- Holds a drone's motor on the end of its arm and houses the motor's controller.
- Datum: rotor axis x = 0, x outward; arm tube axis z = 0.
- Motor: 92 across, base at z = 24, pilot 28 mm, four M4 threads on a 40 mm circle. Three leads leave its underside 29 mm outboard.
- Arm: carbon tube 35 x 31, ending at x = -48.5, with an upright 4.2 mm hole at x = -57. Two 6 mm leads and a 3 mm lead come through it.
- Controller: 64 x 40 x 15, with a plug lying on top, 24 high in all, on a round cooling cover held by four M3 screws on an 82 mm circle. It goes in from below.
- Folded for transport, the floor is 78 mm outboard of the axis.
- Lift 140 N, torque 6.5 N m.
- Motor and mount must come off with hand tools.
- 800 per year, in spray.

Motor face, tube bore and cover seat must lie parallel in one small part, so I mill it from a block of 6061-T6. It is a pot, open below, with a neck for the tube.

The pot is 92 mm across like the motor, so it stays 32 mm off the floor when folded. It has a 1.6 mm wall and a 3 mm deck, and is 41.5 mm deep inside: room for the controller, its plug and a loop of motor leads, which come through a 24 x 10 mm slot. The motor screws enter from inside, so taking off the cover gives access to them and to the plug.

The neck takes 51.5 mm of tube, because the lift makes 14 N m at its mouth. It is slit on one side and closed by two M4 screws, so a bent mount can be changed without breaking a glue joint. An upright M4 bolt through neck and tube stops it from turning or sliding off.

The part in build123d (millimetres):

```python
"""Motor mount."""

import math
from build123d import *

CLEAR = {3: 3.4, 4: 4.5, 5: 5.5}
PITCH = {3: 0.5, 4: 0.7, 5: 0.8, 6: 1, 8: 1.25}  # screws in tapped metal go in with medium-strength thread locker
LEAD_IN = 0.4
TUBE_BORE = 35.2
CABLE_BORE = 30
POT_D, POT_WALL, POT_BOTTOM, POT_TOP, POT_DECK = 92, 1.6, -20.5, 24, 3
NECK_D, NECK_END, NECK_ROUND, NECK_SEAT, NECK_SCREW_X = 41, -100, -66, -48, -57
LUG_END, LUG_Y, LUG_H, SLIT, SAW_D, SAW_Y, SAW_X = -73, 31.5, 16, 1.5, 50, 40, -82
CLAMP_SCREWS = [(-93, 26), (-80, 26)]
MOTOR_PCD = 40
MOTOR_PILOT = 28
PHASE_X = 29
PHASE_SLOT = (24, 10)
COVER_PCD = 82
COVER_BOSS = 4


def sin(degrees):
    return math.sin(math.radians(degrees))


def cos(degrees):
    return math.cos(math.radians(degrees))


def tan(degrees):
    return math.tan(math.radians(degrees))


def ring(diameter, count=4, start=45):
    return [(diameter / 2 * cos(start + k * 360 / count), diameter / 2 * sin(start + k * 360 / count)) for k in range(count)]


def rod(diameter, low, high, at=Plane.XY):
    """A round body on that plane's z, from low to high."""
    return Solid.make_cylinder(diameter / 2, high - low, at.offset(low))


def spun(points, at=Plane.XY):
    """The body of a half section of (radius, height) about that plane's z."""
    face = Face(Wire.make_polygon([at.from_local_coords((r, 0, z)) for r, z in points]))
    return Solid.revolve(face, 360, Axis(at.origin, at.z_dir))


def into(origin, way):
    return Plane(origin, z_dir=way)


def bore(origin, way, diameter, depth, lead=0):
    """The room of a flat-bottomed hole, with a lead-in chamfer at its mouth."""
    r = diameter / 2
    return spun([(0, 0), (r + lead, 0), *([(r, lead)] if lead else []), (r, depth), (0, depth)], into(origin, way))


def tap_depths(size, thread):
    """How deep the tap and the drill's full diameter go for that much thread."""
    return thread, thread + 2 * PITCH[size]


def tapped(origin, way, size, thread):
    """The room of a blind tapped hole, with its drill point."""
    core, (_, drilled) = (size - PITCH[size]) / 2, tap_depths(size, thread)
    return spun([(0, 0), (size / 2, 0), (size / 2, thread), (core, thread), (core, drilled), (0, drilled + core / tan(70))], into(origin, way))


def cut(*rooms):
    add(list(rooms), mode=Mode.SUBTRACT)


def mount_outline():
    with BuildSketch(mode=Mode.PRIVATE) as outline:
        Circle(POT_D / 2)
        Rectangle(-NECK_END, NECK_D, align=(Align.MAX, Align.CENTER))
        with Locations((NECK_END, 0)):
            Rectangle(LUG_END - NECK_END, LUG_Y, align=(Align.MIN, Align.MIN))
        fillet([v for v in outline.vertices() if abs(abs(v.Y) - NECK_D / 2) < 0.1 and v.X > NECK_END + 1], 6.5)
        fillet([v for v in outline.vertices() if abs(v.Y - LUG_Y) < 0.1], 3)
    return outline.sketch


def neck_outline():
    with BuildSketch(mode=Mode.PRIVATE) as outline:
        Circle(NECK_D / 2)
        Rectangle(LUG_Y, LUG_H, align=(Align.MIN, Align.CENTER))
        fillet([v for v in outline.vertices() if abs(abs(v.Y) - LUG_H / 2) < 0.1 and v.X < LUG_Y - 1], 4.2)
    return outline.sketch


def pot_room():
    with BuildSketch(mode=Mode.PRIVATE) as room:
        Circle(POT_D / 2 - POT_WALL)
        with Locations(*ring(COVER_PCD)):
            Circle(COVER_BOSS, mode=Mode.SUBTRACT)
        fillet([v for v in room.vertices() if abs(math.hypot(v.X, v.Y) - POT_D / 2 + POT_WALL) < 0.01 and abs(v.Y) > 1], 6.5)
    return room.sketch


COVER_THREAD = 8

ceiling = POT_TOP - POT_DECK
with BuildPart() as mount:
    with BuildSketch(Plane.XY.offset(POT_BOTTOM)):
        add(mount_outline())
    extrude(amount=NECK_D)
    add(rod(POT_D, 0, POT_TOP))
    with BuildSketch(Plane.YZ.offset(NECK_END)):
        Rectangle(3 * NECK_D, 3 * NECK_D)
        add(neck_outline(), mode=Mode.SUBTRACT)
    extrude(amount=NECK_ROUND - NECK_END, mode=Mode.SUBTRACT)
    with BuildSketch(Plane.XY.offset(POT_BOTTOM)):
        add(pot_room())
    extrude(amount=ceiling - POT_BOTTOM, mode=Mode.SUBTRACT)
    with BuildSketch(Plane.XY.offset(ceiling)):
        Circle(MOTOR_PILOT / 2 + 0.05)
        with Locations(*ring(MOTOR_PCD)):
            Circle(CLEAR[4] / 2)
        with Locations((PHASE_X, 0)):
            SlotOverall(*PHASE_SLOT)
    extrude(amount=POT_DECK, mode=Mode.SUBTRACT)
    cut(bore((NECK_END, 0, 0), (1, 0, 0), TUBE_BORE, NECK_SEAT - NECK_END, LEAD_IN), bore((NECK_END, 0, 0), (1, 0, 0), CABLE_BORE, -NECK_END - 30))
    with BuildSketch():
        with Locations((SAW_X - 30, SAW_Y)):
            SlotCenterToCenter(60, SAW_D)
    extrude(amount=SLIT / 2, both=True, mode=Mode.SUBTRACT)
    for x, y in CLAMP_SCREWS:
        cut(bore((x, y, 0), (0, 0, 1), CLEAR[4], LUG_H), bore((x, y, 0), (0, 0, -1), 4, LUG_H))
    cut(bore((NECK_SCREW_X, 0, POT_BOTTOM), (0, 0, 1), CLEAR[4], NECK_D))
    cut(*[tapped((x, y, POT_BOTTOM), (0, 0, 1), 3, COVER_THREAD) for x, y in ring(COVER_PCD)])

result = mount.part
```
